- Grips and seals a glass or plastic pipette in the nose of a motorised controller.
- Mouth ends measure 4.8 to 8.0 mm. They go in by hand with at most 20 N, and a full 100 ml pipette must neither drop nor wobble.
- Measured from the holder's mouth, z = 0: it sits in a rigid bore of 13.6 mm that widens to 14.6 mm at z = 31.5. A lip with a 10 mm hole retains it in front.
- A filter closes the rear at z = 31.5. Its spigot reaches forward to z = 24, tapering from 4.41 to 3.96 mm, and must seal airtight.
- Overfilling wets it. It is then pushed out by hand from the tip and steamed at 121 °C. 10,000 are needed a year.

A soft taper takes every size without a moving piece. I mould it in silicone, which stands the steam.

The bore runs from 9.3 to 4.3 mm over 22 mm. An 8.0 mm end meets the taper 5.7 mm in, a 4.8 mm end at 19.8 mm, and each seals by stretching the rubber as it goes further. A taper alone would let a long pipette rock, so two sets of six ribs steady the large and the small ends. They fade out before the last stretch of each seal.

Behind a step the bore is 3.5 to 3.9 mm, about 0.5 mm under the filter's spigot. The length is 32 mm, so the filter squeezes the end by 0.5 mm.

The body is 13.2 mm and its side touches the rigid bore only on five narrow ribs, squeezed 0.1 mm. That leaves room for the rubber to swell and lowers the push needed to get it out.

The model, in FreeCAD:

```python
"""Pipette holder."""

import FreeCAD as App
import Part
from FreeCAD import Vector

TIP_D = 16.6
TUBE_D = 17.6
TUBE_L = 31.5
CONE_WALL = 1.5
HOLDER_L, HOLDER_D, TAPER = 32, 13.2, (9.3, 4.3, 22)  # serological pipette nose: mouth, throat, length
STEADIES = [(7.6, 1.8, 9.6, 1.8), (4.5, 15, 21.2, 1)]  # bore, start, end, width of six ribs that steady mouth ends of 8 and of 4.8

ORIGIN = Vector(0, 0, 0)
AXIS = Vector(0, 0, 1)


def upright(profile, y=0):
    """A face through (x, z) corners, standing at y."""
    points = [Vector(x, y, z) for x, z in profile]
    return Part.Face(Part.makePolygon(points + points[:1]))


def turned(*profile):
    """A body of revolution about z through (radius, z) corners."""
    body = upright(profile).revolve(ORIGIN, AXIS, 360)
    return body.rotated(ORIGIN, AXIS, 30)  # keeps the seam between the steadying ribs


mouth, throat, long = TAPER
holder = turned((mouth / 2, 0), (HOLDER_D / 2, 0), (HOLDER_D / 2, HOLDER_L), (1.95, HOLDER_L),
                (1.75, long + 2), (1.75, long), (throat / 2, long))

ribs = []
for z in range(3, HOLDER_L, 6):  # ribs, squeezed by the cone
    crest = (TIP_D + (TUBE_D - TIP_D) * z / TUBE_L) / 2 - CONE_WALL + 0.1
    ribs.append(turned((6, z - 1.5), (crest, z - 0.4), (crest, z + 0.4), (6, z + 1.5)))
holder = holder.multiFuse(ribs).removeSplitter()

steadies = []
for d, z, end, wide in STEADIES:  # they fade into the taper, which seals
    fade = (mouth - (mouth - throat) * end / long) / 2
    slope = (fade - d / 2) / (end - z)
    sunk = 0.5  # runs on past the end, inside the wall
    profile = [(d / 2 + 1, z - 1.6), (d / 2 + 1, end + sunk), (fade + slope * sunk, end + sunk), (d / 2, z)]
    steady = upright(profile, wide / 2).extrude(Vector(0, -wide, 0))
    steadies += [steady.rotated(ORIGIN, AXIS, 60 * i) for i in range(6)]
holder = holder.multiFuse(steadies).removeSplitter()

result = holder
Part.show(result)
```
